On the end of a stainless lance tube, 25 mm outside and 21 inside, sits an air motor with a spray head, about 1 kg in all, with its centre of mass some 75 mm ahead of the motor's back face. Join the two on one axis, so that the head can be taken off. The motor has an M16 x 1.5 thread, 22 deep, in its back, and takes its air through it. That air comes up the lance in an 8 mm tube with an M10 x 1 push-in fitting, whose thread is 8 long. Openings in the lance begin 37 mm behind its end, and two 8 mm paint tubes pass the joint 28 mm off the axis. Solvent is present. Eight a year.

Everything lies on one axis, so this is a turned part, in stainless 304 because of the solvent.

Toward the lance it has a socket, 25.1 bore and 20 deep, which stays clear of the openings. Two M6 set screws, 72° apart, press the tube against the opposite wall. The outside is 38 mm: that leaves a wall of 6.45, in which a 6 mm long screw sinks flush, and 5 mm to the paint tubes.

In the middle a 12 mm collar gives the motor a face to tighten against. It also holds the M10 x 1 thread for the air fitting, tapped 11 deep. A 9 mm way leads the air on.

In front is the M16 stud, 19 long, with a 3 mm relief at its root. That relief, 13.6 outside and 9 inside, is the weakest section. With 10 N at about 75 mm it sees 0.75 N m over 200 mm³, or 4 MPa.

The model, in build123d:

```python
"""Lance nose."""

import math
from functools import cache
from build123d import *

LANCE_D = 25
NOSE_D, NOSE_SOCKET, NOSE_COLLAR, NOSE_THREAD, NOSE_M, NOSE_BORE, NOSE_TAP = 38, 20, 12, 19, 16, 9, 11
FINGERS = 5  # springs that centre the lance; they stand evenly round this joint, finger 0 toward +y
CUT = Mode.SUBTRACT
ON_BASE = (Align.CENTER, Align.CENTER, Align.MIN)


def sin(degrees):
    return math.sin(math.radians(degrees))


def cos(degrees):
    return math.cos(math.radians(degrees))


def rod(d, start, end, points=((0, 0),), plane=Plane.XY, mode=Mode.ADD):
    """Cylinders along the plane's normal."""
    with Locations(*[plane.location * Pos(x, y, start) for x, y in points]):
        Cylinder(d / 2, end - start, align=ON_BASE, mode=mode)


def bore(d, start, end, points=((0, 0),), plane=Plane.XY):
    rod(d, start, end, points, plane, CUT)


def spin(points, mode=Mode.ADD):
    """Revolves (radius, z) points about z."""
    with BuildSketch(Plane.XZ) as half:
        with BuildLine():
            Polyline(*points, close=True)
        make_face()
    revolve(half.sketch, Axis.Z, mode=mode)


NOSE_SCREWS = (-0.5, 0.5)  # between the upper fingers


@cache
def make_lance_nose():
    with BuildPart() as nose:  # z = 0 on the lance's end
        r, m, end = NOSE_D / 2, NOSE_M / 2, NOSE_COLLAR + NOSE_THREAD
        spin([(0, -NOSE_SOCKET), (r - 1, -NOSE_SOCKET), (r, 1 - NOSE_SOCKET), (r, NOSE_COLLAR - 1), (r - 1, NOSE_COLLAR), (m - 1.2, NOSE_COLLAR), (m - 1.2, NOSE_COLLAR + 3),
              (m, NOSE_COLLAR + 3), (m, end - 1), (m - 1, end), (0, end)])
        bore(LANCE_D + 0.1, -NOSE_SOCKET, 0)
        bore(NOSE_BORE, 0, end)
        bore(10, 0, NOSE_TAP)
        for between in NOSE_SCREWS:
            bore(6, 0, NOSE_D, [(0, -NOSE_SOCKET / 2)], finger_plane(0, between))
    return nose.part


def finger_plane(k, offset=0):
    """Looks outward through finger k; its y runs along the lance."""
    angle = 90 + (k + offset) * 360 / FINGERS
    return Plane((0, 0, 0), (-sin(angle), cos(angle), 0), (cos(angle), sin(angle), 0))


result = make_lance_nose()
```
